- Ground plate of a tabletop toy arm worked by water-filled syringes. It lies flat and loose on a desk, within 120 x 250 mm.
- Datum: the arm's turning axis, x to the right, y to the rear.
- Plastic bearing, 25 mm across, on the axis. It has four 1.6 mm pilot holes on a 16 mm circle, at 45° to x. A turning screw head with a 6 mm washer reaches 1.8 mm below the plate's top face.
- Control rack: a 3 mm wall at y = 176.5 and 3 mm ends at x = ±47.5, y = 170 to 200.
- Turning cylinder's box: 3 mm sides at x = 17.5 and 46.5, y = 28.5 to 53.5.
- Upright oval syringe flanges, 27 x 17 x 1.6 mm, reach 2 mm below the top face. Four at x = ±11 and ±33, y = 196.5, must not twist. One at (32, 36) slides 1 mm sideways and yaws 4.4°.
- A thumb pushes each syringe with 20 N. A 20 g load hangs 295 mm ahead of the axis.
- No glue; splashes; 20,000 a year.

The plate has to locate everything and still lie flat, so nothing may stand out below it. I laser-cut it from 3 mm plywood, 105 x 220 mm. The eight screw holes are then drilled and countersunk from below in a jig.

The front edge is 16 mm ahead of the axis, just clear of the bearing. The rest of the length runs to the rear, where the rack's weight works against tipping. A 6.6 mm hole on the axis lets the washer and screw head turn freely.

Rack and box stand in slots 0.08 mm smaller than their tabs, which grip without glue, and screws from below hold them down.

The control flanges drop into slots 10 mm long. An ear is about 9 mm wide at the plate's surface, so the barrel can't twist far. The turning cylinder's slot is 12.5 x 2.5 mm. At 4.4° of yaw its flange needs nearly 2.3 mm of width, and the extra length lets it slide.

CAD program (OpenSCAD, mm):

```openscad
// Base.

$fn = 96;

T = 3;
PRESS = 0.08;  // every fixed slot is this much shorter and narrower than its tab; the length grips in any sheet, and T is set to each batch by a test comb
SLOT = T - PRESS;
TAB = 10;
SHORT_TAB = 8;
SCREW_HOLE = 2.3;
SINK_D = 4.2;
FLANGE_SLOT = 2.2;  // 0.6 wider than the flange is thick
BASE_W = 105;
BASE_L = 220;
BASE_FRONT = -16;
BASE_CORNER = 3;
BASE_REAR = BASE_FRONT + BASE_L;
EAR_SLOT_L = 12.5;  // takes one ear of a flange that stands upright
LOCK_SLOT_L = 10;  // in the base, close on the lower ear of a control's flange, so that the barrel can't be twisted out of the rack
RACK_LID_L = 34;
RACK_PITCH = 22;
RACK_FRONT = BASE_REAR - RACK_LID_L;
RACK_WALL_Y = 6.5;
RACK_TAB_Y = 23;
RACK_FLANGE_Y = 26.5;
RACK_END_X = 47.5;
// the screws bite into the foot of the rack's wall, further out than the middles of the outer barrels, to leave wood under them
RACK_FOOT_TAB_X = 30;
RACK_FOOT_SCREW_X = 40;
CONTROL_X = [for (k = [0:3]) RACK_PITCH * (k - 1.5)];
BOX_X = 32;
BOX_FRONT = 28.5;
BOX_INNER = 13;
BOX_FLANGE_Y = 7.5;
BOX_SCREW_Y = 10;
BOX_FOOT_TAB_Y = 18;  // tabs into the base
BOX_FLANGE_SLOT = 2.5;
GEAR_SCREW_R = 8;
WASHER_D = 6;
SWING_HEAD_HOLE = WASHER_D + 0.6;  // in the base and in the underside of the plastic bearing, which the GEAR names mean
BOTH = [-1, 1];
eps = 0.01;

// Slots that take tabs by a light press.
module slots(places, length = TAB, turn = 0) {
    for (p = places)
        translate(p) rotate(turn) square([length - PRESS, SLOT], center = true);
}

// A through hole, countersunk from the underside.
module screw_hole() {
    translate([0, 0, -eps])
        cylinder(d = SCREW_HOLE, h = T + 2 * eps);
    translate([0, 0, -eps])
        cylinder(r1 = SINK_D / 2 + eps, r2 = 0, h = SINK_D / 2 + eps);
}

BOX_SIDE_X = [for (s = BOTH) BOX_X + s * (BOX_INNER + T / 2)];
GEAR_SCREWS = [for (a = BOTH, b = BOTH) [a, b] * GEAR_SCREW_R / sqrt(2)];
BASE_SCREWS = concat(
    GEAR_SCREWS,
    [for (s = BOTH) [s * RACK_FOOT_SCREW_X, RACK_FRONT + RACK_WALL_Y]],
    [for (x = BOX_SIDE_X) [x, BOX_FRONT + BOX_SCREW_Y]]
);

module base_profile() {
    difference() {
        translate([0, BASE_FRONT + BASE_L / 2])
            offset(r = BASE_CORNER)
                square([BASE_W - 2 * BASE_CORNER, BASE_L - 2 * BASE_CORNER], center = true);
        circle(d = SWING_HEAD_HOLE);
        slots([for (s = BOTH) [s * RACK_FOOT_TAB_X, RACK_FRONT + RACK_WALL_Y]]);
        slots([for (s = BOTH) [s * RACK_END_X, RACK_FRONT + RACK_TAB_Y]], SHORT_TAB, 90);
        slots([for (x = BOX_SIDE_X) [x, BOX_FRONT + BOX_FOOT_TAB_Y]], SHORT_TAB, 90);
        for (x = CONTROL_X)
            translate([x, RACK_FRONT + RACK_FLANGE_Y])
                square([LOCK_SLOT_L, FLANGE_SLOT], center = true);
        translate([BOX_X, BOX_FRONT + BOX_FLANGE_Y])
            square([EAR_SLOT_L, BOX_FLANGE_SLOT], center = true);
    }
}

difference() {
    linear_extrude(T) base_profile();
    for (p = BASE_SCREWS)
        translate(p) screw_hole();
}
```
